This is the upper shell of the water chamber in a stovetop espresso maker. Heights are from the hob.

- Joins a 430 steel base at 16 mm: 107 mm outside diameter, wall vertical. The seam is polished.
- At least 270 ml must fit below the relief valve, base included (the base holds 108 ml).
- Valve at 49.5 mm, square to the wall: M8 shank, 11.4 mm sealing ring outside, 13 mm nut, 4 mm thick, welded inside.
- Rim at 80 mm, pressed by a soft ring of 57 x 73 mm.
- A basket hangs in the mouth: 61.6 mm body, 65 mm flange, 0.4 mm thick. The ring must seal on flange and rim together.
- The jug screws on by a right-hand round thread of 4 mm pitch, 72.6 mm at its root and 70.4 mm at its crest, between 66 and 78 mm. Its underside, at 60 mm, must not touch.
- 3 bar inside.
- 200,000 a year.

The shell is 0.9 mm 430, the same steel as the base, so the seam joins like to like. Hoop stress at 3 bar is only 0.3 x 53.5/0.9 = 18 MPa; the shoulder bends more and needs a pressure test.

It is drawn as a stepped cone that opens downwards, which leaves room to weld in the valve's nut. The wall leans in by 13° to a shoulder at 58.5 mm, 1.5 mm below the jug.

The thread is rolled into the annealed neck. It rises 1.1 mm from a 70 mm neck, leaving 0.2 mm radial clearance in the jug's thread.

The rim turns inward to a 62.8 mm mouth. A recess 0.4 mm deep takes the basket's flange flush, so the ring meets both at once. Its sloping side centres the flange.

The wall is conical at the valve, so a 12 mm flat is coined there for the sealing ring, with an 8.2 mm hole.

The model, in CadQuery:

```python
"""Boiler."""

from math import cos, pi, radians, sin, tan
import cadquery as cq

BULGE_R, BULGE_FILLET, BOILER_TAPER = 53.5, 16, 13
SHOULDER_Z, SHOULDER_FILLET = 58.5, 3
BOILER_T, NECK_R, NECK_FILLET, RIM_Z = 0.9, 35, 3, 80
MOUTH_R, RIM_FILLET = 31.4, 1.8  # the rim turns inward, to a round seat for the gasket and a flat one for the funnel
RECESS_R, RECESS_FILLET = 32.7, 0.8  # the flat seat is sunk, so that the funnel's flange lies flush and the gasket meets both at once
GIRTH_Z = BULGE_FILLET  # shell and base are trimmed and butt welded at the widest line, and the seam is polished flush
TAPER_Z = GIRTH_Z + BULGE_FILLET * tan(radians(BOILER_TAPER / 2))
PITCH, THREAD_DEPTH, TURNS, THREAD_Z = 4, 1.1, 3, 66
FUNNEL_T = 0.4
VALVE_Z = 49.5
FLAT_D, FLAT_DEPTH, VALVE_HOLE = 12, 0.5, 8.2
NUT_AF = 13


def boiler_r(z):
    return BULGE_R - (z - TAPER_Z) * tan(radians(BOILER_TAPER))


FLAT = cq.Location((boiler_r(VALVE_Z), 0, VALVE_Z), (0, 90 - BOILER_TAPER, 0)) * cq.Location((0, 0, -FLAT_DEPTH))


def filled(inset):
    """The boiler as a full body, with its outline set in by the inset."""
    across, up = cos(radians(BOILER_TAPER)), sin(radians(BOILER_TAPER))
    shoulder_x = boiler_r(SHOULDER_Z) - SHOULDER_FILLET * tan(radians((90 - BOILER_TAPER) / 2))
    shoulder_r, bulge_r = SHOULDER_FILLET - inset, BULGE_FILLET - inset
    return (
        cq.Workplane("XZ")
        .moveTo(0, RIM_Z - inset)
        .lineTo(NECK_R - RIM_FILLET, RIM_Z - inset)
        .tangentArcPoint((NECK_R - inset, RIM_Z - RIM_FILLET), relative=False)
        .lineTo(NECK_R - inset, SHOULDER_Z + NECK_FILLET)
        .tangentArcPoint((NECK_R + NECK_FILLET, SHOULDER_Z - inset), relative=False)
        .lineTo(shoulder_x, SHOULDER_Z - inset)
        .tangentArcPoint((shoulder_x + shoulder_r * across, SHOULDER_Z - SHOULDER_FILLET + shoulder_r * up), relative=False)
        .lineTo(BULGE_R - BULGE_FILLET + bulge_r * across, GIRTH_Z + bulge_r * up)
        .tangentArcPoint((BULGE_R - inset, GIRTH_Z), relative=False)
        .lineTo(0, GIRTH_Z)
        .close()
        .revolve(360, (0, 0), (0, 1))
    )


def roll_thread(shell, r, t, depth, z):
    """The shell with the round thread rolled out of its wall, r to r + t (into it if depth is negative); both ends run out."""
    steps = 8
    top = z + TURNS * PITCH
    band = cq.Workplane("XY", origin=(0, 0, z)).circle(r + t + 5).extrude(TURNS * PITCH)
    faces = shell.cut(band).faces().filter(lambda f: not z - 0.01 < f.Center().z < top + 0.01).vals()
    for radius in (r, r + t):
        rings = []
        for i in range(TURNS * steps + 1):
            swell = depth / 2 * sin(radians(90 * min(1, i / 4, (TURNS * steps - i) / 4))) ** 2
            angle = 2 * pi * i / steps
            centre = cq.Vector(abs(swell) * cos(angle), abs(swell) * sin(angle), z + PITCH * i / steps)
            rings.append(cq.Wire.makeCircle(radius + swell, centre, cq.Vector(0, 0, 1)))
        faces += [f for f in cq.Solid.makeLoft(rings).Faces() if f.geomType() != "PLANE"]
    return cq.Workplane(obj=cq.Solid.makeSolid(cq.Shell.makeShell(faces)))


boiler = filled(0).cut(filled(BOILER_T))

# recess stepped down for the funnel, flat coined for the valve
seat_z = RIM_Z - FUNNEL_T
boiler = (
    boiler
    .union(cq.Solid.makeCone(RECESS_R + BOILER_T / 3, NECK_R - BOILER_T, BOILER_T, cq.Vector(0, 0, seat_z - BOILER_T)))
    .cut(cq.Solid.makeCone(RECESS_R, NECK_R - RIM_FILLET, FUNNEL_T, cq.Vector(0, 0, seat_z)))
    .cut(cq.Solid.makeCylinder(MOUTH_R, RIM_Z + 1))
    .edges(">Z").fillet(RECESS_FILLET)
)
nut_pad = cq.Solid.makeCone(NUT_AF / 2, NUT_AF / 2 + 1, FLAT_DEPTH + 0.1)
flat = cq.Solid.makeCone(FLAT_D / 2, FLAT_D / 2 + 1, BOILER_T)
valve_hole = cq.Solid.makeCylinder(VALVE_HOLE / 2, 4 * BOILER_T, cq.Vector(0, 0, -2 * BOILER_T))
boiler = (
    boiler
    .union(nut_pad.moved(FLAT * cq.Location((0, 0, -BOILER_T))))
    .cut(flat.moved(FLAT))
    .cut(valve_hole.moved(FLAT))
)

result = roll_thread(boiler, NECK_R - BOILER_T, BOILER_T, THREAD_DEPTH, THREAD_Z)
```
